- Job: hold 96 liquid samples in round, round-bottomed wells, 2.0 mL each under film.
- Datum: centre of the footprint, on the resting plane. Wells at 9 mm pitch, 12 x 8, centred.
- Nest: 127.76 x 85.48 mm, ±0.25. Stacker: flange 2.41 ±0.38 high, ledge at least 1.27.
- Lid and gripper: body 122.5 to 124.5 by 80.5 to 82.3 mm; 15 N on the long sides.
- Centrifuge support, centred below: 110 x 74 x 5 mm, 96 cups 2.5 deep; 9.7 kN at 3,500 g.
- Sealer: 300 N from above; every well seals separately.
- Pipette and cap mat: 1,000 µL tips reach the well bottoms; silicone plugs are pressed into the mouths at 40 N, over 1.8 mL at most.
- Stack: ten full plates, 2.8 N each, clear of the 0.1 mm film below.
- H1 corner to be felt through gloves; space for a pen mark.
- Limits: 50 mm high, 110 g.
- -80 °C; 121 °C empty; water, ethanol, bleach.
- Straight-pull tooling; feed stubs are machined off.
- 1,000,000 a year.

Pitch and height decide the wells. Bores of 8.4 mm with shared walls, 0.6 mm thick just below the lead-in, hold 2.29 mL in 46.7 mm of depth. The mouths open to 8.6 mm and leave 0.4 mm of raised land for the film. The freezer sets the depth: 2.0 mL of water makes 2.18 mL of ice. Wells 5 mm shallower hold 2.06 mL, so the ice stands 0.12 mL over the brim and lifts the film; these leave 0.11 mL free. Under the cap mat, plugs pressed 4 mm in leave 2.07 mL, and 1.8 mL of water makes 1.96 mL of ice, which again leaves 0.11 mL. This makes the plate 49.3 mm high, within the 50 mm allowed.

Medical polypropylene stands 121 °C unloaded and the cleaning liquids. A million a year justifies an injection mould. Every feature draws straight up or down, so it needs no slides, and the tall walls have 0.5° of draft. Pockets cored between the wells keep the mass at 102 g.

Ribs at every column back the 1 mm skirt against the gripper. Eight of them and the six end ribs run down as stops, which land on the deck below and hold the well undersides 0.3 mm over its rims. The support fits between them and carries the spin load on the round bottoms. With wells this deep a full plate weighs 2.9 N and loads the support with 10.1 kN at 3,500 g, 4% over the brief's figure; the support's designer is asked to allow for it.

Gates sit on pads under the wells, 1.8 mm above the resting plane, away from the rims and the flange. A corner notch marks H1, and a sunk panel takes the pen.

CAD program (CadQuery, mm):

```python
"""Plate."""

from math import radians, sqrt, tan
import cadquery as cq

LENGTH, WIDTH, FLANGE_R = 127.76, 85.48, 2.5  # SBS plate, ANSI/SLAS 1
FLANGE_H, FLANGE_EDGE_R = 2.41, 0.2  # short flange, ANSI/SLAS 3
COLUMNS, ROWS, PITCH = 12, 8, 9  # wells 96, ANSI/SLAS 4: centred, so A1 lies at 14.38 and 11.24
HEIGHT = 49.3  # to the rims, which take the sealing film
DRAFT = 0.5
BODY_L, BODY_W, BODY_R = 124.2, 81.9, 1  # the skirt, where it leaves the flange
DECK_Z, EDGE_R = 48.8, 0.5
WALL = 1  # skirt, deck and notch
FOOT_WALL = 1.9
STACK_Z = 1  # depth of the recess that takes that deck
ROOT_R = 0.25  # at the roots of skirt, foot and ribs
NOTCH, NOTCH_Z = 6.3, 32.5  # orientation cut beside H1, and its ledge
FIELD_L, FIELD_W, FIELD_R, FIELD_DEPTH = 110, 74, 2, 0.2
PANEL_X, PANEL_W, PANEL_L, PANEL_R, PANEL_DEPTH = 58, 3.8, 17, 0.5, 0.3
BORE_D, RIM_D, RIM_ROOT_D = 8.4, 9.4, 9.6
MOUTH_D, LEAD_IN = 8.6, 0.5  # starts tips and the plugs of a cap mat
WELL_DEPTH = 46.7  # 2.29 mL to the brim: takes 2.0 under film, 1.8 under a cap mat, frozen too
WELL_WALL = 0.7
PAD_D, PAD_Z, PAD_DRAFT = 2.5, 1.8, 45  # gate pad under each bowl, 0.3 over the rims below in a stack
WEB_T, WEB_Z = 4.6, 5  # width and lower edge of the walls that neighbouring wells share
RIB_T, RIB_Z = 1.35, 7
END_RIBS, END_RIB_PITCH = 3, 3 * PITCH
HEEL_T, HEEL_L = 3.6, 3.5  # fills the V between two wells, so that an end rib starts from a flat
STOPS, STOP_PITCH = 4, 3 * PITCH  # the ribs of columns 2, 5, 8 and 11 run on down, as do the end ribs
STOP_W = 2.5
SLOPE = tan(radians(DRAFT))
CEILING_Z, FIELD_Z = DECK_Z - WALL, DECK_Z - FIELD_DEPTH
SKIRT_X, SKIRT_Y = (BODY_L - WALL) / 2, (BODY_W - WALL) / 2
WELL_X, WELL_Y = (COLUMNS - 1) * PITCH / 2, (ROWS - 1) * PITCH / 2  # the outermost wells
BOWL_R = (BORE_D / 2 - (WELL_DEPTH - LEAD_IN) * SLOPE) / (1 - SLOPE)
TUBE_R = BOWL_R + WELL_WALL
BOWL_Z = HEIGHT - WELL_DEPTH + BOWL_R  # centre of the round bottom


def upright(edge):
    return abs(edge.tangentAt(0.5).z) > 0.9


def rib_root(edge):
    """An upright edge where a rib meets the skirt, an outer well or a heel."""
    centre = edge.Center()
    x, y = abs(centre.x), abs(centre.y)
    side = x < WELL_X + RIB_T / 2 and (SKIRT_Y - y < 1 or abs(y - WELL_Y - TUBE_R) < 0.5)
    end = min(y, abs(y - END_RIB_PITCH)) < RIB_T / 2 and (
        SKIRT_X - x < 1 or abs(x - WELL_X - HEEL_L) < 0.5
    )
    return (side or end) and upright(edge)


def rounded(length, width, radius):
    return cq.Sketch().rect(length, width).vertices().fillet(radius)


def turned(form, angle):
    return form.rotate((0, 0, 0), (0, 0, 1), angle)


def spread(form, columns, rows, pitch=PITCH, centre=(0, 0)):
    """Copies of a form on a grid about `centre`."""
    return (
        cq.Workplane("XY", origin=(centre[0], centre[1], 0))
        .rarray(pitch, pitch, columns, rows)
        .eachpoint(lambda loc: form.val().moved(loc), True)
    )


def body_form(inset, foot):
    """The drafted body with its corner notch, `inset` under the outer skin, from the height `foot` up."""
    reach = NOTCH / sqrt(2) + inset
    diagonal = cq.Plane(
        origin=(-BODY_L / 2, -BODY_W / 2, NOTCH_Z - inset), xDir=(1, 1, 0), normal=(1, -1, 0)
    )
    notch = (
        cq.Workplane(diagonal)
        .polyline([(0, 0), (reach, 0), (reach + HEIGHT * SLOPE, HEIGHT), (0, HEIGHT)])
        .close()
        .extrude(NOTCH, both=True)
    )
    return (
        cq.Workplane("XY", origin=(0, 0, foot))
        .rect(BODY_L - 2 * inset, BODY_W - 2 * inset)
        .extrude(DECK_Z - inset - foot, taper=DRAFT)
        .cut(notch)
        .edges()
        .filter(upright)
        .fillet(BODY_R - inset / 2)
    )


def bowl_profile(radius):
    """The quarter arc of a round bottom, from the axis outwards."""
    return (
        cq.Workplane("XZ")
        .moveTo(0, BOWL_Z - radius)
        .threePointArc((radius * sqrt(0.5), BOWL_Z - radius * sqrt(0.5)), (radius, BOWL_Z))
    )


def bore_form():
    """The inside of a well: round bottom, tapered wall and lead-in."""
    return (
        bowl_profile(BOWL_R)
        .lineTo(BORE_D / 2, HEIGHT - LEAD_IN)
        .lineTo(MOUTH_D / 2, HEIGHT)
        .lineTo(0, HEIGHT)
        .close()
        .revolve(360, (0, 0, 0), (0, 1, 0))
    )


def tube_form():
    """The outside of a well, from its gate pad up to the deck."""
    pad = cq.Solid.makeCone(
        PAD_D / 2,
        PAD_D / 2 + WELL_WALL * tan(radians(PAD_DRAFT)),
        WELL_WALL,
        cq.Vector(0, 0, PAD_Z),
    )
    return (
        bowl_profile(TUBE_R)
        .lineTo(TUBE_R + (CEILING_Z - BOWL_Z) * SLOPE, CEILING_Z)
        .lineTo(0, CEILING_Z)
        .close()
        .revolve(360, (0, 0, 0), (0, 1, 0))
        .union(cq.Workplane(obj=pad))
    )


def rib_form(thickness, length, foot):
    """A drafted rib that hangs from the deck down to the height `foot` and runs along -y."""
    return (
        cq.Workplane("XY")
        .rect(thickness, length)
        .extrude(CEILING_Z - foot, taper=DRAFT)
        .rotate((0, 0, 0), (0, 1, 0), 180)
        .translate((0, -length / 2, CEILING_Z))
    )


body, hollow = body_form(0, FLANGE_H), body_form(WALL, STACK_Z)
tube, bore = tube_form(), bore_form()
side_rib, end_rib = rib_form(RIB_T, SKIRT_Y - WELL_Y, RIB_Z), rib_form(RIB_T, SKIRT_X - WELL_X, RIB_Z)
column_web, row_web = rib_form(WEB_T, 2 * WELL_Y, WEB_Z), rib_form(WEB_T, 2 * WELL_X, WEB_Z)
stop, heel = rib_form(RIB_T, STOP_W, STACK_Z), rib_form(HEEL_T, HEEL_L, RIB_Z)

half_ribs = (
    cq.Workplane("XY")
    .union(spread(side_rib, COLUMNS, 1, PITCH, (0, SKIRT_Y)))
    .union(spread(stop, STOPS, 1, STOP_PITCH, (0, SKIRT_Y)))
    .union(spread(turned(end_rib, -90), 1, END_RIBS, END_RIB_PITCH, (SKIRT_X, 0)))
    .union(spread(turned(stop, -90), 1, END_RIBS, END_RIB_PITCH, (SKIRT_X, 0)))
)
ribs = half_ribs.union(turned(half_ribs, 180))

# Flange and skirt, open below
skirt_root = cq.selectors.BoxSelector(
    (-BODY_L / 2 - 0.1, -BODY_W / 2 - 0.1, FLANGE_H - 0.1),
    (BODY_L / 2 + 0.1, BODY_W / 2 + 0.1, FLANGE_H + 0.1),
)
recess = (
    cq.Workplane("XY")
    .placeSketch(rounded(LENGTH - 2 * FOOT_WALL, WIDTH - 2 * FOOT_WALL, BODY_R))
    .extrude(STACK_Z, taper=DRAFT)
    .faces(">Z")
    .edges()
    .fillet(ROOT_R)
)
plate = (
    cq.Workplane("XY")
    .placeSketch(rounded(LENGTH, WIDTH, FLANGE_R))
    .extrude(FLANGE_H, taper=DRAFT)
    .faces(">Z")
    .edges()
    .fillet(FLANGE_EDGE_R)
    .union(body)
    .edges(skirt_root)
    .fillet(ROOT_R)
    .faces(">Z")
    .edges()
    .fillet(EDGE_R)
    .cut(recess)
    .cut(hollow)
)

# Sunk well field and marking panel
field = (
    cq.Workplane("XY", origin=(0, 0, DECK_Z))
    .placeSketch(rounded(FIELD_L, FIELD_W, FIELD_R))
    .extrude(-FIELD_DEPTH)
)
panel = (
    cq.Workplane("XY", origin=(PANEL_X, 0, DECK_Z))
    .placeSketch(rounded(PANEL_W, PANEL_L, PANEL_R))
    .extrude(-PANEL_DEPTH)
)
plate = plate.cut(field).cut(panel)

# Shared walls and heels, which blunt the corners between the wells
heels = spread(turned(heel, 90), 1, END_RIBS, END_RIB_PITCH, (WELL_X, 0))
plate = (
    plate.union(spread(column_web, COLUMNS, 1, PITCH, (0, WELL_Y)))
    .union(spread(turned(row_web, -90), 1, ROWS, PITCH, (WELL_X, 0)))
    .union(heels)
    .union(turned(heels, 180))
)

# Wells with their sealing rims
rim = cq.Workplane(
    obj=cq.Solid.makeCone(RIM_ROOT_D / 2, RIM_D / 2, HEIGHT - FIELD_Z, cq.Vector(0, 0, FIELD_Z))
)
plate = plate.union(spread(rim, COLUMNS, ROWS)).union(spread(tube, COLUMNS, ROWS))

# Ribs from the skirt to the outer wells, with the stops that land on the plate below
plate = plate.union(ribs).edges().filter(rib_root).fillet(ROOT_R)

# Bores
plate = plate.cut(spread(bore, COLUMNS, ROWS))

result = plate
```
